- Job: stiffen a 12 mm gear case plate around a bearing boss, by tying the boss to an upright plate beside it.
- Datum: the bearing's axis, at the case plate's outer face.
- The boss is 116 mm in diameter and stands 62 mm off the plate.
- The upright's near face is 326 mm to the side of the axis. It stands 438 mm off the case plate.
- The rib touches the boss at a tangent and runs to the upright at 11° to the horizontal. One lies above the boss and its mirror image below.
- The bearing takes about 10 kN across its axis in steady work, and up to 47 kN along it in a jam.
- All these pieces are weldable structural steel.
- 24 a year.

Thrust along the axis bends the case plate, so the stiffener has to stand on edge. An 8 mm strip of S355, laser-cut and welded along its foot, does this with little weight.

At the boss the rib is 35 mm high. Alone it has a section modulus of 8 × 35² / 6 = 1630 mm³, more than a 60 mm wide strip of the 12 mm plate (1440 mm³). It stays below the boss's 62 mm, so the boss's end face is free.

Toward the upright it grows to 60 mm. That makes the weld there longer and raises the modulus to 4800 mm³. The rib is 340 mm long, which leaves a gap of 3 to 5 mm at the upright for the weld to fill.

Both faces are flat and the outline has no holes, so the same piece turned over serves above and below the boss. It is painted with the case.

The part in build123d (millimetres):

```python
"""Long rib. Origin on the case plate at the rib's boss end, in the middle of its thickness and 62 mm from the bearing's axis;
x runs along the rib to the upright, y away from the case plate."""

from build123d import *

RIB_T = 8
RIB_H = 35
LONG_RIB = (340, 11, 58)


def outline(corners):
    """A face through corners (x, y) or (x, y, radius)."""
    if sum(a[0] * b[1] - a[1] * b[0] for a, b in zip(corners, [*corners[1:], corners[0]])) < 0:
        corners = corners[::-1]
    with BuildSketch() as sketch:
        Polygon(*[c[:2] for c in corners], align=None)
        for radius in sorted({c[2] for c in corners if len(c) > 2 and c[2]}):
            fillet([sketch.vertices().sort_by_distance((*c[:2], 0))[0] for c in corners if c[2:] == (radius,)], radius)
    return sketch.sketch


with BuildPart() as rib:
    extrude(outline([(0, 0), (LONG_RIB[0], 0), (LONG_RIB[0], RIB_H + 25), (0, RIB_H)]), RIB_T / 2, both=True)

result = rib.part
```
